When a robot vacuum drives into its charging dock, this part must press on a pad under the robot's nose with about 1 N and carry 1 A. Taking the fixing point as datum, with distances towards the robot and heights from the floor: a boss for a 2 mm screw, 4.8 mm in diameter, ends at 3.1 mm height; the supply lead is soldered on top of the part, 5 mm behind the screw; the parked pad is 23 mm long, centred at 37 mm distance and 12.7 mm height, and sinks by 8° towards the robot; the bumper first passes over at 13.4 mm height and must not touch; a slot 11 mm wide, from 3 to 50 mm distance, lets the part rise through the dock's ramp, whose top falls from 9 to 4.3 mm height along it. Wet floors and daily docking for years are to be expected, at a rate of 120,000 pieces a year.

Spring and conductor can be one piece: a strip of phosphor bronze, stamped, bent and nickel-plated against damp.

The strip is 0.6 mm thick and 9 mm wide, which leaves 1 mm on each side in the slot. A flat foot with a 2.5 mm hole lies under the boss. From there it climbs at 16.4° and bends over at a crest 41 mm from the screw and 13.2 mm high. That is 0.2 mm under the passing bumper, a narrow margin, and 1 mm above the pad's face at that spot.

From the boss's edge to the crest 38.5 mm are free. The stiffness is 3 × 110,000 × 0.162 / 38.5³ = 0.94 N/mm, so 1 mm of travel gives the wanted 1 N. The stress of about 70 MPa is low enough for years of docking. Beyond the crest the end slopes down at 34°, so the arriving robot can't catch it.

This end has to be short. Its last straight run is 8 mm, so it reaches 49 mm from the screw, 1 mm inside the slot's end, and the strip can be put in straight from below. Its tip stands 3.4 mm above the ramp's top and sinks by about 1.3 mm when the pad presses, so it stays 2.1 mm clear. A run of 12 mm would reach 52.3 mm, 2.3 mm past the slot, and its pressed tip would hang only 0.1 mm above the ramp; a slightly lower robot would land it there and the force would climb.

The model, in CadQuery:

```python
"""Dock contact.

x points to the robot and z up. The origin is on the underside of the foot's rear end, 6 mm behind the screw and 2.5 mm above the floor.
"""

import math
import cadquery as cq

SMALL_CLEAR = 2.5
DOCK_CONTACT_T = 0.6
DOCK_CONTACT_WIDE = 9
DOCK_CONTACT_RUNS = [12, 16.4, 35, -50, 8]  # unloaded: the bumper passes over it, and the pad presses it down by 1 mm with 1 N


def polar(r, angle, centre=(0, 0)):
    return centre[0] + r * math.cos(math.radians(angle)), centre[1] + r * math.sin(math.radians(angle))


def folded(runs, thick, radius, wide):
    """A bent strip that starts along x with its underside on z = 0; runs are lengths and bends in turn, up being positive."""
    at, way, path = (0, thick / 2), 0, []
    for k, run in enumerate(runs):
        if k % 2:
            side = math.copysign(90, run)
            centre = polar(radius + thick / 2, way + side, at)
            stations = [(polar(radius + thick / 2, way - side + run * f, centre), way + run * f) for f in (0, 0.5, 1)]
        else:
            stations = [(at, way), (polar(run, way, at), way)]
        path.append(stations)
        at, way = stations[-1]

    def trace(outline, path, turn):
        for stations in path:
            points = [polar(thick / 2, w + turn, p) for p, w in stations[1:]]
            outline = outline.threePointArc(*points) if len(points) == 2 else outline.lineTo(*points[0])
        return outline

    outline = trace(cq.Workplane("XZ").moveTo(0, 0), path, -90)
    outline = outline.lineTo(*polar(thick / 2, way + 90, at))
    outline = trace(outline, [stations[::-1] for stations in reversed(path)], 90)
    return outline.close().extrude(wide / 2, both=True)


contact = (
    folded(DOCK_CONTACT_RUNS, DOCK_CONTACT_T, 2, DOCK_CONTACT_WIDE)
    .copyWorkplane(cq.Workplane("XY", origin=(0, 0, DOCK_CONTACT_T)))
    .pushPoints([(6, 0)])
    .hole(SMALL_CLEAR, 1)
)

result = contact
```
